Close the undriven end of a slide module with a plate that carries the screw's floating bearing and stops the carriage. Heights are from the beam's underside, widths from its centreline.

The beam's end is 40 mm wide and 20 mm high. It has M5 threads at ±12.5 mm, 9.5 mm up and 12 mm deep, and two 3 mm dowels at ±14.5 mm, 16.5 mm up, which stand out 3.5 mm. The screw axis is 49 mm up. Its 8 mm journal runs in a 608 bearing (22 × 7 mm, C3 play), whose inner side is level with the beam's end face. Tools on the carriage may pass over the plate at 69 mm. The module can stand on a table, so nothing may go below zero.

A stalled drive presses the carriage on the plate with 680 N at axis height, and a blow reaches an estimated 2.4 kN. We build 1,200 a year.

The carriage pushes the plate outward at 49 mm, and two screws hold it at 9.5 mm. It has 21 mm of whole width beside the screws' counterbores. In 6061-T6, which yields at about 275 MPa, an 8 mm plate takes a stall, 680 × 39.5 / (21 × 8² / 6) = 120 MPa, but a 2.4 kN blow makes 423 MPa and bends it. So this plate is 12 mm thick, and the blow makes 2,400 × 39.5 / (21 × 12² / 6) = 188 MPa.

The 12 mm also house the bearing. The seat is bored 7 mm deep from the beam side, and a 5 mm lip with an 18 mm hole stays outside to hold the outer ring. The seat is 21.98 mm for a press fit, which the bearing's C3 play allows for.

The plate ends 68.5 mm up, so an overhanging tool clears it by 0.5 mm.

For the dowels there is one reamed hole and one short slot that points at it, so small errors in their spacing don't jam the plate. Bearing seat, dowel seats and bearing face are milled in one set-up, because together they place the screw over its rail. The M5 heads are sunk 9.2 mm. That leaves 2.8 mm under them, so M5 × 12 screws reach 9.2 mm into the beam's threads.

The model, in CadQuery:

```python
"""End plate. z = 0 bears on the beam."""

import cadquery as cq

AXIS_H = 49                                         # screw axis
EDGE, CORNER_R = 0.5, 1                             # chamfers and corners of the milled pieces
PRESS = 0.02
M5_CLEAR, M5_CBORE = 5.5, 9.5
M5_SINK = 9.2                                       # leaves 2.8 under the heads
DOWEL_SEAT_D, DOWEL_SEAT, DOWEL_SLOT = 3.02, 4, 0.8
DOWEL_DRILL_D, DOWEL_DRILL = 2.8, 4.5
BEAM_W = 40
PORT_PITCH, PORT_H = 25, 9.5
END_DOWELS = [(-14.5, 16.5), (14.5, 16.5)]
B608_D, B608_W = 22, 7
PLATE_T = 12                                        # takes a 2.4 kN blow from the carriage
END_PLATE_H, END_HOLE_D = 68.5, 18                  # a tool on the carriage passes over it
PORTS = [(side * PORT_PITCH / 2, PORT_H) for side in (-1, 1)]


def seat(d, depth, edge=EDGE):
    """A bore with its lead-in."""
    return (
        cq.Workplane("XZ")
        .polyline([(0, 0), (d / 2 + edge, 0), (d / 2, edge), (d / 2, depth), (0, depth)])
        .close()
        .revolve(360, (0, 0), (0, 1))
    )


def dowel_seats(part, face, places, turn=0):
    """A reamed hole, and a slot that points at it."""
    return (
        part.copyWorkplane(cq.Workplane(face))
        .pushPoints(places[:1])
        .cboreHole(DOWEL_DRILL_D, DOWEL_SEAT_D, DOWEL_SEAT, DOWEL_DRILL)
        .pushPoints(places[1:])
        .slot2D(DOWEL_SLOT + DOWEL_SEAT_D, DOWEL_SEAT_D, turn)
        .cutBlind(-DOWEL_SEAT)
    )


underside = cq.Plane(origin=(0, 0, 0), xDir=(-1, 0, 0), normal=(0, 0, -1))

part = (
    cq.Workplane("XY")
    .center(0, END_PLATE_H / 2)
    .rect(BEAM_W, END_PLATE_H)
    .extrude(PLATE_T)
    .edges("|Z")
    .fillet(CORNER_R)
    .faces("<Z or >Z")
    .edges()
    .chamfer(EDGE)
    .cut(seat(B608_D - PRESS, B608_W).translate((0, AXIS_H, 0)))    # 608 bearing
)
part = (
    part.copyWorkplane(cq.Workplane("XY", origin=(0, 0, PLATE_T)))
    .pushPoints([(0, AXIS_H)])
    .hole(END_HOLE_D)
    .pushPoints(PORTS)
    .cboreHole(M5_CLEAR, M5_CBORE, M5_SINK)
)
part = dowel_seats(part, underside, END_DOWELS)

result = part
```
